The idler wheel of a rubber track runs between two slotted guide plates. When the track is pushed sideways, something on the outer end of each guide block must catch the plate and stop the wheel from leaving.
- The guide block's end face is 70 mm long and 30 mm high, and stands 0.5 mm proud of the guide plate.
- The slot in that plate is 31 mm high.
- One M12 bolt through the block's centre holds the part on.
- On one of the two plates, stiffening ribs run above and below the slot, 50 mm apart inside, and the part slides between them.
- Side load: 15 kN, shared by the slot's two edges.
- It lives in mud and must come off for service. 240 are needed a year.

A flat washer-like plate, wider than the slot, is all this needs. It is laser-cut from 6 mm S355 and zinc plated.

The height has two limits: it must overlap a 31 mm slot and pass between ribs 50 mm apart. At 44 mm it catches 6.5 mm of the guide plate on each edge and keeps 3 mm from each rib. Its length of 70 mm matches the block.

The bolt holds the middle while the edges are pushed outward. With 7.5 kN on each edge, 18.8 mm from the centre, and the bolt head pressing about 7.5 mm out, the bending moment is 84 N m. Across the 13.5 mm hole 56.5 mm of width is left, which gives about 250 MPa, below the steel's 355. The corners have a 5 mm radius.

CAD program (FreeCAD, mm):

```python
"""Slider keeper."""

import FreeCAD as App
import Part
from FreeCAD import Vector

CLEAR = {3: 3.4, 4: 4.5, 5: 5.5, 6: 6.6, 8: 9, 10: 11, 12: 13.5, 16: 17.5}  # clearance holes, ISO 273
SLIDER_L = 70
KEEPER_H = 44
KEEPER_T = 6

keeper = Part.makeBox(SLIDER_L, KEEPER_H, KEEPER_T, Vector(-SLIDER_L / 2, -KEEPER_H / 2, 0))
upright = [
    e for e in keeper.Edges
    if abs(e.Vertexes[0].X - e.Vertexes[1].X) < 1e-6 and abs(e.Vertexes[0].Y - e.Vertexes[1].Y) < 1e-6
]
keeper = keeper.makeFillet(5, upright)
keeper = keeper.cut(Part.makeCylinder(CLEAR[12] / 2, KEEPER_T))

result = keeper
Part.show(result)
```
